Body of the oil damper in a prosthetic knee, which also houses its valves. Datum: lower pin axis, z along the rod, x forward.

It swings on a 10 mm pin in bushes 12 mm outside. It takes:

- a 24 mm piston with 42.6 mm of stroke, over a 21.5 mm spring;
- a rod guide, 26 x 10 mm, from z = 90.5, under an M28 x 1 cap;
- two valve sleeves, 9 x 18 mm, from below at x = -24.7, y = ±14.25;
- a 15 mm reservoir piston at x = -26.5, with 31 mm of travel;
- check balls, and two 160 bar relief valves of 5.5 x 13 mm;
- an M17 x 1 cap, from below, that closes the reservoir;
- two pin spacers, 14 mm outside, sunk 1.5 mm into the sides of the foot;
- an oil thermistor, 2.5 x 8 mm, from below at x = -6.5, y = -16.3.

A motor plate meets it at z = 25, on two 2 mm dowels at x = -32.7, y = ±9.5. Oil pushes with 7.2 kN and pulls with 6.4 kN.

The frame's walls stand at y = ±22.5. The rod's eye comes down to z = 114. The thigh passes behind a line through (x -40, z 71) and (-31, 91). We build 1,500 a year.

One extruded section in 6061-T6 gives both the round barrel and the valve block behind it, so most of the outside needs no milling at 1,500 a year, and no joint between barrel and valves can leak. The block is 42.6 mm wide, 1.2 mm clear of each frame wall.

The barrel's radius is 17 mm. Away from the drillings, it is most stressed at the guide, where the wall is 16.7 - 13 = 3.7 mm. That is thick for its radius, so the stress peaks at the bore: 16 x (16.7² + 13²) / (16.7² - 13²) = 65 MPa, well under the alloy's yield of about 275.

Valve and reservoir bores run parallel to the main bore and open on the flat at z = 25, so they are machined from one side. Straight drillings join them. Their outer ends have seats for expanding plugs, except the filling hole, which is threaded. Every bore that takes a seal has a 15° lead-in. The main bore's floor has a 3 mm well that centres the spring. The block's upper rear corner is cut away for the thigh.

The model, in CadQuery:

```python
"""Cylinder."""

import math
import cadquery as cq

LOWER_PIN_D = 10
BORE = 24
BARREL_R = 17
NECK_R = 15.5
FOOT_R, FOOT_W, BARREL_Z, BORE_FLOOR, BARREL_TOP = 10, 13, 10, 14, 107.5
FOOT_FILLET = 6.5
SPACER_D = 14
SPACER_SUNK = 1.5
BLOCK_Z, BLOCK_TOP, BLOCK_W, BLOCK_BACK, BLOCK_FRONT = 25, 90, 21.3, -37, -12
BLOCK_SLOPE = [(BLOCK_BACK, 69), (-27.5, BLOCK_TOP)]  # clears the socket at full bend
VALVE_R, VALVE_ANGLE, WAY_ANGLE, FACET, RISER = 28.5, 30, 15, 9.5, 10  # along its oil way, each valve has a facet behind it and a riser before it
LINER_D = 9
LINER_L = 18
PASSAGE, RISER_D, LOW_PORT, FILL_Z, GALLERY, CHECK_PORT, RISER_TOP, HIGH_PORT = 3.3, 4.2, 37, 53, 66.5, 74.5, 83.5, 89.5
CHECK_Z = 70
CHECK_TOP = 78.5
RELIEF_Z = {"flexion": 82, "extension": CHECK_PORT}
RELIEF_D = 5.5
RELIEF_L = 13
RELIEF_SET, RELIEF_SUNK, RELIEF_DRAIN = 2.3, 2.5, 2.5  # the valve beyond its riser, its plug under the block's side, and the outlet that both share
EXPANDERS = {4: 4, 5: 5.5, 6: 6.5}  # ball-expander plugs: diameter and length
RESERVOIR_X, RESERVOIR_D, RESERVOIR_THREAD, RESERVOIR_ENDS = -26.5, 15, 17, (29, 66)  # the oil lies above its piston
GUIDE_D = 26
GUIDE_Z = 90.5
GUIDE_H = 10
CAP_THREAD = 28
LEAD_IN = (0.5, 1.8)  # 15 degrees, for each seal that is pushed into a bore
PLATE_DOWEL = (-32.7, 9.5)
PROBE_AT, PROBE = (-6.5, -16.3), (2.5, 8)  # oil thermistor, beside the flexion side
RETURN_SPRING = (1.7, 21.5, 9.5, 102)  # wire, outside, active coils, free length; 40 N with the leg straight, and the oil's pressure on the rod adds 14
SPRING_PLAY, SPRING_WELL = 0.5, 3  # a well in the floor and the piston's spigot keep it 1 mm from the bore
POINT = math.tan(math.radians(31))  # of a 118 degree drill


def polar(r, angle):
    return r * math.cos(math.radians(angle)), r * math.sin(math.radians(angle))


def valve_place(name):
    """On a valve's axis, level with the lower pin; x points out along its oil way."""
    side = VALVES[name]
    return cq.Location((*polar(VALVE_R, 180 - side * VALVE_ANGLE), 0), (0, 0, 1), 180 - side * WAY_ANGLE)


VALVES = {"flexion": -1, "extension": 1}  # the side that each lies on
WELL_Z = BORE_FLOOR - SPRING_WELL
BLOCK_SIDE = math.degrees(math.atan2(BLOCK_W, BLOCK_FRONT) - math.acos(BARREL_R / math.hypot(BLOCK_FRONT, BLOCK_W)))  # the way that the flat between block and barrel faces


def turned(profile):
    """A piece turned about z from its half section, as (radius, z)."""
    return cq.Workplane("XZ").polyline(profile).close().revolve(360, (0, 0, 0), (0, 1, 0)).val()


def drilled(at, along, d, depth, tap=0, tap_depth=0, lead=0.5):
    """A drilled hole with its point; tap is its thread; it starts lead outside the face."""
    r = (tap or d) / 2
    thread = [(r, tap_depth), (d / 2, tap_depth)] if tap else []
    profile = [(0, -lead), (r, -lead), *thread, (d / 2, depth), (0, depth + d / 2 * POINT)]
    return turned(profile).moved(cq.Location(cq.Plane(origin=at, normal=along)))


def bored(at, along, d, length, mouths=(0, 0)):
    """A plain bore, with a lead-in at either end."""
    r, (a, b) = d / 2, mouths
    near = [(r + a, 0), (r, a)] if a else [(r, 0)]
    far = [(r, length - b), (r + b, length)] if b else [(r, length)]
    return turned([(0, 0), *near, *far, (0, length)]).moved(cq.Location(cq.Plane(origin=at, normal=along)))


def on_way(name, out, z):
    """A point of a valve's oil way, so far out from the valve's axis."""
    return cq.Vector((valve_place(name) * cq.Location((out, 0, z))).toTuple()[0])


def cylinder_block():
    """The extruded section: the barrel, and behind it the valve block."""
    x, y, _ = on_way("extension", FACET, 0).toTuple()
    slope = math.tan(math.radians(WAY_ANGLE))
    side, back, shoulder = (x + (BLOCK_W - y) * slope, BLOCK_W), (BLOCK_BACK, y + (BLOCK_BACK - x) / slope), (BLOCK_FRONT, BLOCK_W)
    corners = [polar(BARREL_R, BLOCK_SIDE), shoulder, side, back]
    return (
        cq.Workplane("XY", origin=(0, 0, BLOCK_Z))
        .polyline([*corners, *[(x, -y) for x, y in corners[::-1]]])
        .threePointArc((BARREL_R, 0), corners[0])
        .close()
        .extrude(BLOCK_TOP - BLOCK_Z)
        .edges("|Z")
        .filter(lambda e: e.Center().x < 0)
        .fillet(1.5)
    )


def relief_way(name):
    """From the block's side through a riser toward the reservoir's axis: mouth, way, and depth to the relief valve's foot."""
    riser, facing = on_way(name, -RISER, RELIEF_Z[name]), cq.Vector(*polar(1, VALVES[name] * BLOCK_SIDE), 0)
    along = (cq.Vector(RESERVOIR_X, 0, riser.z) - riser).normalized()
    run = (riser.dot(facing) - BARREL_R) / along.dot(facing)
    return riser - along * run, along, run + RELIEF_SET + RELIEF_L


def plug_seats():
    """Where each drilling is closed: its mouth, the way in, the plug's diameter, and how far that lies under the mouth."""
    inward = {name: on_way(name, 0, 0) - on_way(name, 1, 0) for name in VALVES}
    return {**{f"{name} {port}": (on_way(name, FACET, z), inward[name], 4, sunk) for port, z, sunk in (("port", LOW_PORT, 0.2), ("check port", CHECK_PORT, 1.5)) for name in VALVES},
            "gallery": (cq.Vector(on_way("extension", 0, 0).x, BLOCK_W, GALLERY), cq.Vector(0, -1, 0), 4, 0.2),
            **{f"{name} riser": (on_way(name, -RISER, BLOCK_Z), cq.Vector(0, 0, 1), 5, 0.2) for name in VALVES},
            **{f"{name} check": (on_way(name, 0, BLOCK_TOP), cq.Vector(0, 0, -1), 6, BLOCK_TOP - CHECK_TOP - EXPANDERS[6]) for name in VALVES},
            **{f"{name} relief": (*relief_way(name)[:2], 6, RELIEF_SUNK) for name in VALVES}}


def oil_ways():
    """The drilling behind each plug: diameter, and depth from the mouth."""
    return {"flexion port": (PASSAGE, FACET + 21), "extension port": (PASSAGE, FACET + RISER),  # the flexion side opens under the piston
            **{f"{name} check port": (PASSAGE, FACET + RISER) for name in VALVES},
            "gallery": (PASSAGE, BLOCK_W - on_way("flexion", 0, 0).y),
            **{f"{name} riser": (RISER_D, RISER_TOP - BLOCK_Z) for name in VALVES},
            **{f"{name} check": (5, BLOCK_TOP - CHECK_Z) for name in VALVES},
            **{f"{name} relief": (RELIEF_D, relief_way(name)[2]) for name in VALVES}}


def high_port():
    """The extension side opens above the piston, by a slanted drilling from the mouth of the bore: its start, way and depth."""
    riser = on_way("extension", -RISER, 0)
    start = riser.normalized() * (BORE / 2 + LEAD_IN[0]) + cq.Vector(0, 0, HIGH_PORT)
    return start, (riser.normalized() + cq.Vector(0, 0, -1)).normalized(), (riser.Length - BORE / 2 - LEAD_IN[0]) * math.sqrt(2)


def fill_port():
    """On the extension facet: its mouth, and the way in."""
    return on_way("extension", FACET, FILL_Z), on_way("extension", 0, 0) - on_way("extension", 1, 0)


def lead_in(r, z, way=1):
    """The corners of a lead-in to a bore, which ends at z."""
    return [(r, z), (r + LEAD_IN[0], z + way * LEAD_IN[1])]


CAP_Z = GUIDE_Z + GUIDE_H


def cylinder_foot():
    """The eye for the lower pin, from its side view, within the neck's round."""
    return (
        cq.Workplane("XZ")
        .moveTo(-FOOT_R, 0)
        .threePointArc((0, -FOOT_R), (FOOT_R, 0))
        .lineTo(FOOT_R, BARREL_Z - FOOT_FILLET)
        .tangentArcPoint((FOOT_R + FOOT_FILLET, BARREL_Z), relative=False)
        .lineTo(25, BARREL_Z)
        .lineTo(25, BARREL_Z + 1)
        .lineTo(-25, BARREL_Z + 1)
        .lineTo(-25, BARREL_Z)
        .lineTo(-FOOT_R - FOOT_FILLET, BARREL_Z)
        .tangentArcPoint((-FOOT_R, BARREL_Z - FOOT_FILLET), relative=False)
        .close()
        .extrude(FOOT_W, both=True)
        .intersect(cq.Workplane("XY", origin=(0, 0, -20)).circle(NECK_R).extrude(40))
    )


THREAD_Z = CAP_Z - 0.9
LEAD_INS = {BORE: GUIDE_Z - 4.2, GUIDE_D: CAP_Z - 3.5}  # where each begins
WELL_D = RETURN_SPRING[1] + SPRING_PLAY
MAIN_BORE = [(0, WELL_Z), (WELL_D / 2, WELL_Z), (WELL_D / 2, BORE_FLOOR), (BORE / 2, BORE_FLOOR), *lead_in(BORE / 2, LEAD_INS[BORE]), (BORE / 2 + LEAD_IN[0], GUIDE_Z), (GUIDE_D / 2, GUIDE_Z), *lead_in(GUIDE_D / 2, LEAD_INS[GUIDE_D]),
             (CAP_THREAD / 2 - 0.5, THREAD_Z), (CAP_THREAD / 2, THREAD_Z), (CAP_THREAD / 2, BARREL_TOP), (0, BARREL_TOP)]
RESERVOIR_BORE = [(0, RESERVOIR_ENDS[1]), (RESERVOIR_D / 2, RESERVOIR_ENDS[1]), *lead_in(RESERVOIR_D / 2, RESERVOIR_ENDS[0] + LEAD_IN[1], -1), (RESERVOIR_THREAD / 2, RESERVOIR_ENDS[0]), (RESERVOIR_THREAD / 2, BLOCK_Z), (0, BLOCK_Z)]
VALVE_BORE = [(0, CHECK_Z), (PASSAGE / 2, CHECK_Z), (PASSAGE / 2, BLOCK_Z + LINER_L), (LINER_D / 2, BLOCK_Z + LINER_L), *lead_in(LINER_D / 2, BLOCK_Z + LEAD_IN[1], -1), (0, BLOCK_Z)]
RELIEF_OUTLET = ((RESERVOIR_X, 0, RESERVOIR_ENDS[1]), (0, 0, 1), RELIEF_DRAIN, RELIEF_Z["flexion"] + 1 - RESERVOIR_ENDS[1])


def plate_dowels():
    return [(PLATE_DOWEL[0], side * PLATE_DOWEL[1]) for side in VALVES.values()]


def pieces(*shapes):
    return cq.Workplane("XY").newObject(shapes)


def make_cylinder():
    ways = oil_ways()
    slope = cq.Workplane("XZ").polyline([*BLOCK_SLOPE, (BLOCK_BACK, BLOCK_TOP)]).close().extrude(120, both=True)
    barrel_end = cq.Workplane("XY", origin=(0, 0, BLOCK_TOP)).circle(BARREL_R - 0.3).extrude(BARREL_TOP - BLOCK_TOP)
    neck = cq.Workplane("XY", origin=(0, 0, BARREL_Z)).circle(NECK_R).extrude(BLOCK_Z - BARREL_Z)
    cylinder = cylinder_block().cut(slope).union(barrel_end).union(neck).union(cylinder_foot())

    cylinder = cylinder.cut(pieces(*[bored((0, way * FOOT_W, 0), (0, -way, 0), SPACER_D, SPACER_SUNK, (0.3, 0)) for way in (1, -1)]))
    cylinder = cylinder.cut(pieces(bored((0, SPACER_SUNK - FOOT_W, 0), (0, 1, 0), LOWER_PIN_D + 2, 2 * (FOOT_W - SPACER_SUNK), (0.3, 0.3))))

    cylinder = cylinder.cut(pieces(turned(MAIN_BORE)))
    cylinder = cylinder.cut(pieces(turned(RESERVOIR_BORE).moved(cq.Location((RESERVOIR_X, 0, 0)))))
    cylinder = cylinder.cut(pieces(*[turned(VALVE_BORE).moved(valve_place(name)) for name in VALVES]))

    for name, (at, along, plug, sunk) in plug_seats().items():
        cylinder = cylinder.cut(pieces(drilled(at, along, plug, sunk + EXPANDERS[plug], lead=2), drilled(at, along, *ways[name])))
    cylinder = cylinder.cut(pieces(drilled(*RELIEF_OUTLET)))
    start, along, depth = high_port()
    cylinder = cylinder.cut(pieces(drilled(start, along, PASSAGE, depth, lead=4)))
    cylinder = cylinder.cut(pieces(drilled(*fill_port(), PASSAGE, FACET - 0.5, 4, 6.2)))

    cylinder = cylinder.cut(pieces(*[drilled((x, y, BLOCK_Z), (0, 0, 1), 2, 4) for x, y in plate_dowels()]))
    return cylinder.cut(pieces(drilled((*PROBE_AT, BLOCK_Z), (0, 0, 1), PROBE[0] + 0.1, PROBE[1])))


result = make_cylinder()
```
